- Guides and holds down the left edge of a prefilter panel on the roof of a fan filter unit. The panel, 454 x 404 x 25 mm, slides in from the front by hand, without tools.
- Datum: roof surface z = 0; the rail's outer face x = 0, x toward the panel; middle of the bay y = 0, y toward the back.
- The opposite rail's outer face is at x = 459; its wall is 1 mm thick.
- Roof: 3.4 mm holes at x = 7, y = -125, 10, 145.
- Runner that carries the panel: top at z = 14, fixed against this rail through 3.4 mm holes at z = 7.5, y = 0, ±135. Its lower edge is at z = 2.
- Back rail: outer face at y = 204; a tab with a 3.4 mm hole at y = 196, z = 8; its upper lip starts at x = 20.3.
- Room: 80 mm above the roof.
- Wiped with isopropyl alcohol.
- 2,000 a year.

The rail has to steer the panel, stop it lifting, and carry the runner. One folded C of 1 mm 304 does all three, and needs no coating against alcohol.

The web is 41 mm high. Its top lip has its underside at 40 mm, so 40 - 14 = 26 mm is left above the runner for the 25 mm panel. The webs of the two side rails stand 457 mm apart inside, which gives the 454 mm panel 3 mm of play in all.

The lip is 20 mm wide and stops 0.3 mm short of the back rail's lip. The rail is 408 mm long and ends flush with the back rail's outer face.

The foot is 12 mm wide and is riveted to the roof. Its inside bend radius is 1 mm, so the runner's edge at 2 mm clears it. The foot's holes stand 10 mm behind those in the web, so the blind rivets' tails pass each other.

Hands meet these edges at every panel change, so they are brushed free of burrs.

CAD program (OpenSCAD, mm):

```openscad
// Left rail.

$fn = 96;

T = 1;
RELIEF = 2.5;
RIVET_HOLE = 3.4;
BAY_W = 408;
RAIL_H = 41;
RAIL_LIP = 20;
RAIL_FOOT = 12;
RAIL_RIVETS = [-135, 0, 135];
RAIL_RIVET_IN = 7;
RUNNER_RIVET_Z = 7.5;
STAGGER = 10;  // the rivets in a side rail's foot stand behind the runner's, so that their tails pass each other
TAB_H = 11;
TAB_RIVET_Y = 196;
TAB_RIVET_Z = RELIEF + TAB_H / 2;

back = 1;
eps = 0.01;

// Area within one skin of the sheet, rounded at the two bends.
module bend_outline(inset, r, end) {
    hull() {
        for (z = [inset + r, RAIL_H - inset - r])
            translate([inset + r, z]) circle(r);
        translate([end - 1, inset]) square([1, RAIL_H - 2 * inset]);
    }
}

module rail_section() {
    difference() {
        bend_outline(0, 2 * T, RAIL_LIP);
        bend_outline(T, T, RAIL_LIP + 1);
        // the foot is shorter than the lip
        translate([RAIL_FOOT, -1]) square([RAIL_LIP, RAIL_H / 2]);
    }
}

// Hole down through a sheet that lies on z = 0.
module rivet_hole() {
    translate([0, 0, -eps]) cylinder(d = RIVET_HOLE, h = T + 2 * eps);
}

web = [
    for (y = RAIL_RIVETS) [y, RUNNER_RIVET_Z],
    [back * TAB_RIVET_Y, TAB_RIVET_Z]
];

difference() {
    rotate([90, 0, 0])
        linear_extrude(height = BAY_W, center = true) rail_section();

    for (p = web)
        translate([0, p[0], p[1]]) rotate([0, 90, 0]) rivet_hole();

    for (y = RAIL_RIVETS)
        translate([RAIL_RIVET_IN, y + back * STAGGER, 0]) rivet_hole();
}
```
